A mixer's rotor must be rebalanced by hand whenever the batch mass changes. We want equal plates that stack on its tail, added or removed one at a time.

Datum: the rotor axis. The plates lie on a flat, horizontal face, held by two M8 screws from above at 88 mm from the axis, 20 mm to each side of the centreline. Each plate should offset about 150 N at 2,750 rpm. Sixteen suit a batch of 1 kg, and up to 28 are stacked for 1 kg of density 2.

They come out upward through a round opening of 118 mm radius about the same axis. Toward the middle, stay at least 50 mm from the axis, where the cup passes. Spilt product and solvent wipes reach them, and they are handled with bare fingers. Quantity: 400 a year.

The force fixes the mass: 150 N / (288² × 0.088 m) is about 21 g. In 1 mm stainless sheet that is a plate of 40 × 70 mm with two 9 mm holes. It has 2,651 mm² left, weighs 21.0 g and offsets 153 N.

A thin plate keeps 28 of them to a 28 mm stack, so ordinary M8 screws still hold them all. Type 304 withstands spills and solvent without a coat; paint would wear off under the screw heads and change the weight.

The long side lies across the centreline, because the screws are 40 mm apart. From the axis the plate spans 68 to 108 mm along the centreline. Its corners, rounded to 5 mm, reach 112 mm and so pass the opening with almost 6 mm to spare.

The plates are laser-cut and then tumbled, which takes the burr off for bare fingers and lets them lie flat on each other.

The model, in FreeCAD:

```python
"""Trim weight."""

import FreeCAD as App
import Part
from FreeCAD import Vector

CLEARANCE = {3: 3.4, 4: 4.5, 5: 5.5, 6: 6.6, 8: 9, 10: 11, 12: 13.5}
SIDES = (-1, 1)
TRIM_X = -88
TRIM_SIZE = (40, 70)
TRIM_T = 1
TRIM_SCREWS = [(TRIM_X, side * 20) for side in SIDES]

width, length = TRIM_SIZE
weight = Part.makeBox(width, length, TRIM_T, Vector(TRIM_X - width / 2, -length / 2, 0))
corners = [e for e in weight.Edges if e.BoundBox.ZLength > TRIM_T / 2]
weight = weight.makeFillet(5, corners)
for x, y in TRIM_SCREWS:
    weight = weight.cut(Part.makeCylinder(CLEARANCE[8] / 2, TRIM_T + 2, Vector(x, y, -1)))

result = weight
Part.show(result)
```
